Background: the electrics of a welding positioner are reached through a hatch in its rear wall. This part closes the hatch against spatter and knocks. Heights are from the floor, sideways positions from the centreline.

- The wall's outer face is vertical up to 590 mm, then leans forward 45 degrees for another 264 mm along the slope, up to a deck. The deck juts out over the whole slope, to 26 mm behind the wall's vertical face. The bend's outer radius is 11 mm.
- The hatch is 458 mm wide. It starts at 275 high, runs through the bend and ends 40 mm short of the deck. A tongue 140 wide and 50 high stands in the middle of its sill.
- M5 threads wait at ±190, 258 high, and at ±50, 307 high.
- Cable glands below reach up to 238 high.
- The box inside is sealed, so this part need not be.
- One fitter must be able to remove it with a hand tool.

It only has to keep spatter and hands out, so 2 mm DC01 sheet will do, laser cut and folded once by 45 degrees. The fold's inner radius is 11 mm, equal to the wall's outer bend, so the sheet lies flat on both faces.

The sheet is 480 mm wide and laps the hatch by 11 mm each side. Its lower edge is at 242 mm, just above the glands, and laps the sill by 33. The top stops 3 mm below the deck, so it can be drawn off without scraping.

Four 5.5 mm holes match the threads. All of them are in the lower part, where the sill and its tongue offer metal. The sloping leg has no screws and rests on the wall by its own weight. That makes removal quick, but the leg may rattle; a strip of foam would cure it.

CAD program (build123d, mm):

```python
"""Rear cover. x runs sideways from the centreline, y up from the lower edge, which is 242 above the floor,
and z forward into the machine; the upright part's outer face is at z = 0."""

from math import cos, radians, sin, tan
from types import SimpleNamespace
from build123d import *

AXIS_Z = 755  # height of the positioner's tilt axis above the floor; the deck's height follows from it
NOSE_R = 25
TOP = AXIS_Z + NOSE_R
DECK_T = 6
DECK_Z = TOP - DECK_T / 2  # underside
BACK_Z0 = 165
BACK_FOLD_Z = 590
BACK_LEAN = 45
BACK_T, BACK_R = 5, 6
COVER_W, COVER_Z0, COVER_T, COVER_GAP = 480, 242, 2, 6
COVER_SCREWS = [(-190, 258), (190, 258), (-50, 307), (50, 307)]
CLEAR = {4: 4.5, 5: 5.5, 6: 6.6, 8: 9, 10: 11, 12: 13.5}


def polar(radius, angle):
    return radius * cos(radians(angle)), radius * sin(radians(angle))


def fold(first, second, angle, t, r):
    """A sheet with one fold. first and second run to the fold's outer corner; a and b are the flat parts of the legs."""
    back = (r + t) * tan(radians(angle / 2))
    upper = Plane.XY.location * Pos(0, first, 0) * Rot(angle, 0, 0)
    return SimpleNamespace(first=first, second=second, a=first - back, b=second - back, angle=angle, t=t, r=r, upper=Plane(upper))


def fold_section(f):
    """The folded sheet's section: the first leg runs along y, and the second rises toward z."""
    def on_arc(radius, angle):
        return f.a + radius * sin(radians(angle)), f.r + f.t - radius * cos(radians(angle))

    run = Vector(polar(f.b, f.angle))
    with BuildSketch(Plane.YZ) as section:
        with BuildLine():
            outer = ThreePointArc(*(on_arc(f.r + f.t, k * f.angle / 2) for k in range(3)))
            inner = ThreePointArc(*(on_arc(f.r, k * f.angle / 2) for k in range(3)))
            Polyline(outer @ 0, (0, 0), (0, f.t), inner @ 0)
            Polyline(outer @ 1, outer @ 1 + run, inner @ 1 + run, inner @ 1)
        make_face()
    return section.sketch


BACK = fold(BACK_FOLD_Z - BACK_Z0, (DECK_Z - BACK_FOLD_Z) / cos(radians(BACK_LEAN)), BACK_LEAN, BACK_T, BACK_R)
COVER = fold(BACK_FOLD_Z - COVER_Z0 + COVER_T * tan(radians(BACK_LEAN / 2)), BACK.second - COVER_GAP, BACK_LEAN, COVER_T, BACK_R + BACK_T)

with BuildPart() as cover:
    extrude(fold_section(COVER), COVER_W / 2, both=True)
    with Locations([(-y, z - COVER_Z0) for y, z in COVER_SCREWS]):
        Hole(CLEAR[5] / 2)

result = cover.part
```
